Inside a robot joint, one part holds sensors, brake solenoid and drive board over the motor. Positions are radius and angle from the joint axis.

- It rests on three M3 posts at 67 mm (60°, 180°, 300°).
- Three M3 posts for the board stand on it at 59 mm, same angles; another, for a wire tie, at 66.5 mm, 0°.
- A flanged ball bearing, Ø27 outside, sits on the axis, round a Ø20 wire tube that turns with the joint's output.
- Two encoder heads, one below at 163° and one above at 197°, each have two M2 screws at 33 mm, 5 mm either side of the radius.
- The solenoid's M6 nose passes at 62.5 mm, 120°, with a nut below.
- A heat block, 10 mm radially by 32 mm, is centred at 43 mm, 240°, on two M3 screws 20 mm apart. Its heat must reach the posts.
- The housing wall is at 71 mm; motor leads rise outside 60 mm at 240°.
- 8,000 a year.

Everything here stands square on one plane, so a flat plate does the job, and at 8,000 a year a blanking tool cuts its outline in one stroke. The sheet is 3 mm aluminium 5052: it carries the heat outward, and it gives six turns of M3 thread without inserts.

A disc of 45 mm radius holds bearing and encoder heads. Arms run from it only where something stands: 10 mm wide to the three posts, 12 mm to the solenoid, 7 mm to the wire tie. They end between 68.5 and 70.5 mm, just inside the wall, and the space between them is free for leads. At 240° a land as wide as the heat block runs out to 51 mm, well inside the motor leads.

The bearing's bore is 0.006 mm under the bearing, a light press fit that holds it in the plate. It doesn't put it on the axis: the plate can shift 0.2 mm on its M3 screws, in 3.4 mm holes, so the wire tube must centre it before they are tightened. Aluminium also grows more than the bearing's steel, and 20 K of warming uses up the 0.006 mm, so the ring must be fitted with retaining compound.

Inner corners have 1.5 mm radii. Holes are drilled and tapped after blanking, and the bearing's bore is bored to size. The solenoid's hole is 6.4 mm, because 6 mm would leave its M6 nose no clearance.

CAD program (build123d, mm):

```python
"""Large mounting plate."""

import math
from types import SimpleNamespace as Sizes
from build123d import *

CLEARANCE = {2: 2.4, 3: 3.4, 4: 4.5, 5: 5.5, 6: 6.6}
JOURNAL = 0.003  # on the radius: the bore is so much smaller than the bearing
CAP_SCREW_IN = 7.5  # from the outside
BAND_T, BAND_PROUD = 1.5, 0.2
PILOT_LENGTH = 3
ONE_WAY = (0, 90, 180, 300)  # the dowels of a clamped seam fit in one position only
BEARING_W, SEAL_W = 7, 4
SPOT_DEPTH = 0.5
POST, BOARD_POST = 20, 10
PLATE_T = 3
COIL_TOP = 6
CONE_LEFT = 0.3
FRICTION = Sizes(t=1.5, wide=3.5, play=0.1, flute_d=3, flute=1.1, tabs=(60, 180, 300))  # the washer on each side of the star, the brake's toothed wheel under this plate; its tabs lie in flutes of the motor's hub
HEAD = Sizes(long=14, wide=16, t=4, foot=3, over=5, holes=10, hole_in=3)  # encoder read head; over: how far it lies over the disc
PLATE_Z = POST - SPOT_DEPTH
BOARD_Z = PLATE_Z + PLATE_T + BOARD_POST
SOLENOID = Sizes(d=12, long=16, nose=6, nose_long=7, nut=(10, 3), rod=2, core_d=6, core=8, ohms=72, hot=1.7, cold=3.5)
HEAT_BLOCK = Sizes(long=32, wide=10, high=8.5, screws=10, pad=1.8)  # under the inverter's transistors


def joint_size(**given):
    """One size of joint: the given sizes, and the heights and radii that follow from them."""
    j = Sizes(**given)
    j.r = j.d / 2
    j.clamped = hasattr(j, "neck_r")
    j.under_band = j.r + BAND_PROUD - BAND_T
    j.reach = j.band / 2 if j.clamped else j.band  # of a male flange, from the band's edge to the mating face
    j.mate = -j.out - j.reach
    j.ring_top = j.seat + j.ring_w
    j.race_top = j.ring_top + j.race_w
    j.hat_top = j.race_top + j.hat_t
    j.shoulder = j.hat_top + j.rear_t
    j.rear_bearing = j.shoulder - 3 - SEAL_W - BEARING_W
    j.front_seal = j.seat - BEARING_W - 0.5 - SEAL_W
    j.nose = min(j.mate - (PILOT_LENGTH if j.clamped else 0), j.front_seal - j.tube_seat - 1)
    j.slip_gap = FRICTION.t + j.slip.count * j.slip.t + CONE_LEFT  # from the hub's shoulder to the star
    j.stack_low = j.shoulder + 1.5 + j.coil
    j.deck = j.stack_low + j.stack + j.coil - COIL_TOP
    j.tube_low, j.tube_top = j.nose + 1, j.deck + BOARD_Z + 1.5
    j.pin_r = j.motor_d / 2 + 5
    j.star_r = j.pin_r - 1.75
    j.post_r = j.r - j.wall - 4  # the standoffs' corners clear the star by 1.5 or more, however they are turned
    j.board_r = j.r - 12.5
    j.board_post_r = j.board_r - 4
    j.tie_post_r = j.board_r + 3.5
    j.cap_screw_r = j.r - CAP_SCREW_IN
    return j


LARGE = joint_size(
    name="Large", d=151, out=81, band=13, port=82, crotch=5, flank=30, rim=54.5, rim_slope=20.5, crown=88.5, crown_edge=10, cap_screws={30: 16, 90: 35, 150: 50, 210: 50, 270: 35, 330: 16},
    wall=4.5, web=9, neck_r=60, vee_r=64.5, pilot_r=40, clamp_screw_r=69, dowel=(5, 10), dowel_r=48, dowels=ONE_WAY,
    gear=32, pitch_d=81.3, gear_d=142, gear_pcd=132, gear_screw=(5, 45), seat=-72, ring_d=110, ring_w=14, ring_pcd=100, ring_screw=(5, 35), ring_screws=12, ring_start=15,
    race_d=118, race_w=27, hat_t=3.5, rear_t=6, shaft_d=30, shaft_bore=24, bearing="6806", seal_d=38, tube_d=20, tube_seat=6, tube_bearing=27, key=10,
    motor_d=115, stack=25, coil=6.5, gap_d=87, rotor_bore=72, slots=24, poles=28, motor="4.3 N m, 48 V, wound for 2100 rpm",
    brake_d=35, slip=Sizes(d=47, t=0.8, free=1.8, newtons=470, count=2, grams=4.7), clip=(33, 1.5), disc_r=27, plate_r=45, posts=(60, 180, 300), brake_at=120, leads_at=240, heads_at=(163, 197),
    encoders_at=(163, 197), centre_socket=(30, 330), bus_pins=4, phase_leads=2, phase_wire="AWG18", phase_amps=17.7, pin_long=23, heat_r=43, bundle=4,
    grams=Sizes(ring=470, cup=270, cam=290, outer=960, inner=1040, stack=600, coils=321, rotor=367), rated=281, peak=330, speed=120)


def radial(r, degrees, z=0):
    return r * math.cos(math.radians(degrees)), r * math.sin(math.radians(degrees)), z


def upward(r, angles, z):
    return [Rot(0, 0, a) * Pos(r, 0, z) for a in angles]


def downward(r, angles, z):
    return [place * Rot(180, 0, 0) for place in upward(r, angles, z)]


HEAD_HOLES = [Pos(HEAD.long - HEAD.hole_in, side * HEAD.holes / 2, HEAD.foot) for side in (-1, 1)]


def head_places(j):
    """The motor's read head hangs under the mounting plate, and gives the joint's fine position; the output's stands on it."""
    r = j.disc_r - HEAD.over
    return downward(r, j.heads_at[:1], 0) + upward(r, j.heads_at[1:], PLATE_T)


HEAT_SCREWS = downward(HEAT_BLOCK.screws, (90, 270), 0)


def heat_places(j):
    """Where the heat block stands on the mounting plate; a wrist's inverter loses half a watt, and needs none."""
    return upward(j.heat_r, [j.leads_at], PLATE_T) if j.heat_r else []


j = LARGE

arms = [(a, j.post_r - 1.5, 10) for a in j.posts] + [(j.brake_at, j.pin_r, 12), (0, j.tie_post_r, 7)]
with BuildPart() as plate:
    with BuildSketch() as outline:
        Circle(j.plate_r)
        for angle, r, wide in arms:
            with Locations(Rot(0, 0, angle) * Pos(r / 2, 0)):
                SlotCenterToCenter(r, wide)
        if j.heat_r:
            with Locations(Rot(0, 0, j.leads_at)):
                RectangleRounded(j.heat_r + HEAT_BLOCK.wide / 2 + 3, HEAT_BLOCK.long, 2, align=(Align.MIN, Align.CENTER))
        fillet(outline.vertices().filter_by(lambda v: abs(math.hypot(v.X, v.Y) - j.plate_r) < 0.001), 1.5)
    extrude(amount=PLATE_T)
    Hole(j.tube_bearing / 2 - JOURNAL)
    with Locations(*upward(j.post_r, j.posts, 0), *[block * screw for block in heat_places(j) for screw in HEAT_SCREWS]):
        Hole(CLEARANCE[3] / 2)
    with Locations(*upward(j.board_post_r, j.posts, 0), (j.tie_post_r, 0)):
        Hole(3 / 2)
    with Locations(radial(j.pin_r, j.brake_at)):
        Hole(SOLENOID.nose / 2 + 0.2)  # the threaded nose passes freely, and its nut holds it
    with Locations(*[head * hole for head in head_places(j) for hole in HEAD_HOLES]):
        Hole(2 / 2)

result = plate.part
```
